A removable protective rail runs along each side of the machine's top. At its rear end it rests on a bracket that stands out from the rear cage, and one hand lever clamps it down.

Datum is the lever's axis at the rail's underside. The rail is 50 mm square tube. The lever's M12 stud passes down through it and reaches 13 mm below the underside. The cage tube's front face is upright, 130 mm behind the axis. The rail slopes 1.5° down toward the front of the machine, and the bracket has to lean with it. A screen is drawn up past the bracket, its edge 35 mm from the axis toward the machine's middle.

Allow for a 100 kg person stepping on the rail above the bracket, so 1 kN down at the axis. Rain, branches and vibration act on it, and the rail comes off often for cleaning. We build 150 machines a year with two brackets each.

A flat 15 mm S355 plate does the whole job: laser cut, drilled in a jig, tapped M12 and welded by its rear edge to the cage. The thickness lets the stud use all 13 mm of its reach as thread, so no loose nut is needed when the rail is taken off.

The plate is 50 mm wide, like the rail that lies on it, and leaves the screen 10 mm. With 1 kN at 130 mm the root sees 130 N m. The section modulus is 50 × 15² / 6 = 1,875 mm³, so the stress is 69 MPa.

The root edge is 129.9 mm from the hole, which would leave a level plate 0.1 mm for fitting to the cage. The lean sets the lower edge 15 × sin 1.5° = 0.4 mm further back than the upper one, so it meets the tube first: grind it back 0.5 mm before welding. The free end reaches 25 mm past the hole, and its corners are rounded to 12 mm because hands and branches pass there.

The part in build123d (millimetres):

```python
"""Rear rail bracket."""

import math
from build123d import *

POST_X = -580
POST_W = 80
RAIL_BOLTS = (-410, 490)


def wire(corners, closed=True):
    """Lines through corners (x, y) or (x, y, radius); a negative radius is a chamfer."""
    spots, marks = [Vector(*c[:2]) for c in corners], []
    for k, (corner, p) in enumerate(zip(corners, spots)):
        r = corner[2] if len(corner) > 2 and (closed or 0 < k < len(spots) - 1) else 0
        if not r:
            marks.append((p, None, p))
            continue
        a, b = (spots[k - 1] - p).normalized(), (spots[(k + 1) % len(spots)] - p).normalized()
        half = math.acos(a.dot(b)) / 2
        back = r / math.tan(half) if r > 0 else -r
        marks.append((p + a * back, p + (a + b).normalized() * (r / math.sin(half) - r) if r > 0 else None, p + b * back))
    edges = []
    for k, (start, crown, end) in enumerate(marks):
        if (end - start).length > 1e-6:
            edges.append(Edge.make_line(start, end) if crown is None else Edge.make_three_point_arc(start, crown, end))
        following = marks[(k + 1) % len(marks)][0]
        if (closed or k < len(marks) - 1) and (following - end).length > 1e-6:
            edges.append(Edge.make_line(end, following))
    return Wire(edges)


def circle(x, y, d):
    return Wire.make_circle(d / 2, Plane((x, y, 0)))


def outline(corners, holes=(), windows=()):
    """A sketch: corners, or the diameter of a disc, with holes (x, y, d) and windows (corners)."""
    rim = circle(0, 0, corners) if isinstance(corners, (int, float)) else wire(corners)
    face = Face(rim, [*(circle(*h) for h in holes), *(wire(w) for w in windows)])
    return face if face.normal_at().Z > 0 else -face


reach = RAIL_BOLTS[0] - POST_X - POST_W / 2 - 0.1

with BuildPart() as bracket:
    extrude(outline([(-25, -25, 12), (reach, -25), (reach, 25), (-25, 25, 12)], [(0, 0, 12)]), -15)

result = bracket.part
```
